- The visible hood over the travelling header of a car wash; it keeps spray off the drive and valves.
- Datum: the middle of the header's floor, on its top face. The floor is 900 deep.
- Four level supports cross the header at x = ±390 and ±1170, their tops at z = 335.6, with M6 threads at y = ±220.
- A bracket inside reaches x = −1474, up to z = 151. Outside, an arm stands at x = −1514.
- Between them pass four 16 mm spacers (y = −115 and −65, z up to 109) and five lines at z = 121, y = 48 to 160, up to 19 thick. The hood must lift off without undoing them.
- 0 to 45 °C, sun, soap. Smooth, with no sharp edges.
- 60 a year.

A smooth hood 3 m long at 60 a year suits vacuum forming: one raised tool, and no seams to dress. ASA stands sunlight without paint. The wall is 4.4.

The form is 3000 × 900 and 340 high. Sides lean 3° to leave the tool, upper edges are rounded to 160 and corners to 180, so the sheet stretches evenly. The crown's inside touches the tool and lies flat on the supports.

At the left end a mouth 340 wide, its top 141 above the floor, is open at the rim, so the hood lifts straight up past spacers and lines. Its lip ends at x = −1502, 12 short of the arm.

ASA grows about 0.1 mm per metre and kelvin. From 20 to 45 °C the outer screws, 1.17 m from the middle, shift 2.9 mm. Round 14 mm holes allow M6 screws 4 each way, which is used up at about 54 °C. Sun can warm this blue hood some 30 K above the air, to 75 °C; the outer screws then shift 55 × 0.1 × 1.17 = 6.4 mm, 2.4 too much for round holes. So the four outer screws stand in slots 20 long in x and 14 wide, which allow 7. The four inner ones shift only 2.1 and keep round holes, under wide sealing washers. The slots are used up at about 80 °C, so the heat of strong sun still needs a test.

At 75 °C the rounded end of a slot lies 10 + 1 + 6.4 = 17.4 from its screw, where a washer 30 wide would leave it open. The designer of the fastening is asked for sealing washers 40 wide on the four outer screws.

The sides, 333 high, also grow down: 0.8 at 45 °C and 1.8 at 75 °C. A rim only 0.6 above the floor would land there and lift the crown off its supports. It is trimmed 3 above the floor, which leaves 1.2 at 75 °C.

Trimming leaves sharp edges, which the brief forbids. Those of rim and holes are rounded to 1. The mouth's lip is cut across its flare, and the program draws it plain; its edges are scraped round to 1 by hand before the hood is fitted.

CAD program (FreeCAD, mm):

```python
"""Header cover."""

import FreeCAD as App
import Part
from FreeCAD import Vector
from math import radians, tan

SIDES = (-1, 1)  # left and right, or front and rear
HEADER_W, ARCH_DEPTH, HEADER_Z, COVER_H = 3000, 900, 2400, 340
COVER_R, COVER_CORNER, COVER_DRAFT = 160, 180, 3
COVER_WALL, RIM_GAP = 4.4, 3  # in hot sun the sides grow 1.8 toward the floor
TRIM_R = 1  # on trimmed edges
BOW_X = (-1170, -390, 390, 1170)
COVER_SCREW_Y, COVER_HOLE, COVER_SLOT = 220, 14, 20  # the holes leave the cover 4 each way to grow, and the outer slots 7 along x
PAN_T = 1
CHASSIS_Z = HEADER_Z + PAN_T
MOUTH_Y, MOUTH_Z, MOUTH_W, MOUTH_R, MOUTH_L, MOUTH_LIP = 30, 2542, 340, 20, 30, 2
COVER_LEAN = tan(radians(COVER_DRAFT))
COVER_SCREWS = [(x, s * COVER_SCREW_Y) for x in BOW_X for s in SIDES]


def outline(corners, r, z=0):
    """A closed wire of arcs, each given as (x, y, start angle, end angle), joined by lines."""
    arcs = [Part.makeCircle(r, Vector(x, y, z), Vector(0, 0, 1), start, end) for x, y, start, end in corners]
    edges = []
    for arc, following in zip(arcs, arcs[1:] + arcs[:1]):
        edges += [arc, Part.makeLine(arc.Vertexes[-1].Point, following.Vertexes[0].Point)]
    return Part.Wire(edges)


def rounded_rectangle(less, z):
    """The header's outline at height z, so much smaller than its full width and depth."""
    r = COVER_CORNER - less / 2
    x, y = (HEADER_W - less) / 2 - r, (ARCH_DEPTH - less) / 2 - r
    return outline([(x, y, 0, 90), (-x, y, 90, 180), (-x, -y, 180, 270), (x, -y, 270, 360)], r, z)


def cover_body(inset, skirt=0):
    """The header's rounded form, so far inside its outer face and running on so far below its rim."""
    less = 2 * (inset - skirt * COVER_LEAN)
    top = COVER_H - inset
    top_less = 2 * (inset + top * COVER_LEAN)
    body = Part.makeLoft([rounded_rectangle(less, -skirt), rounded_rectangle(top_less, top)], True, True)
    body = body.makeFillet(COVER_R - inset, [e for e in body.Edges if e.CenterOfMass.z > top - 1])

    # open below, so that it lifts off past the tow arm and the five lines
    height, grow = MOUTH_Z - CHASSIS_Z + COVER_WALL - inset + skirt, 2 * COVER_WALL - less
    x, low = MOUTH_L - HEADER_W / 2, (MOUTH_W + grow) / 2
    high = low - height * COVER_LEAN
    profile = Part.makePolygon([
        Vector(x, MOUTH_Y - low, -skirt),
        Vector(x, MOUTH_Y + low, -skirt),
        Vector(x, MOUTH_Y + high, height - skirt),
        Vector(x, MOUTH_Y - high, height - skirt),
        Vector(x, MOUTH_Y - low, -skirt),
    ])
    mouth = Part.Face(profile).extrude(Vector(-2 * MOUTH_L, 0, 0))
    mouth = mouth.makeFillet(MOUTH_R - inset, [
        e for e in mouth.Edges if e.BoundBox.XLength > MOUTH_L and e.CenterOfMass.z > 1
    ])

    body = body.fuse(mouth).removeSplitter()
    # where the mouth meets the end wall
    joint = [
        e for e in body.Edges
        if -HEADER_W / 2 < e.CenterOfMass.x < x
        and abs(e.CenterOfMass.y - MOUTH_Y) < low + 1
        and 1 < e.CenterOfMass.z < height - skirt + 1
    ]
    return body.makeFillet(10 + inset, joint)


def make_header_cover():
    part = cover_body(0).cut(cover_body(COVER_WALL))
    part = part.cut(Part.makeBox(2 * HEADER_W, 2 * ARCH_DEPTH, COVER_H, Vector(-HEADER_W, -ARCH_DEPTH, RIM_GAP - COVER_H)))
    for x, y in COVER_SCREWS[2:-2]:
        part = part.cut(Part.makeCylinder(COVER_HOLE / 2, 2 * COVER_H, Vector(x, y, 0)))
    # slots for the outer screws
    run = (COVER_SLOT - COVER_HOLE) / 2
    for x, y in COVER_SCREWS[:2] + COVER_SCREWS[-2:]:
        slot = outline([(x + run, y, -90, 90), (x - run, y, 90, 270)], COVER_HOLE / 2)
        part = part.cut(Part.Face(slot).extrude(Vector(0, 0, 2 * COVER_H)))
    rim_face = min(part.Faces, key=lambda face: face.CenterOfMass.z)
    rim = [edge for edge in rim_face.Edges if edge.Length > 2 * COVER_WALL]
    holes = [
        edge for face in part.Faces for wire in face.Wires
        if not wire.isSame(face.OuterWire) for edge in wire.Edges
    ]
    part = part.makeFillet(TRIM_R, rim + holes)
    # the lip's edges are scraped round to TRIM_R by hand
    lip_x = -HEADER_W / 2 - MOUTH_LIP
    return part.cut(Part.makeBox(100, 2 * ARCH_DEPTH, 2 * COVER_H, Vector(lip_x - 100, -ARCH_DEPTH, -COVER_H)))


result = make_header_cover()
Part.show(result)
```
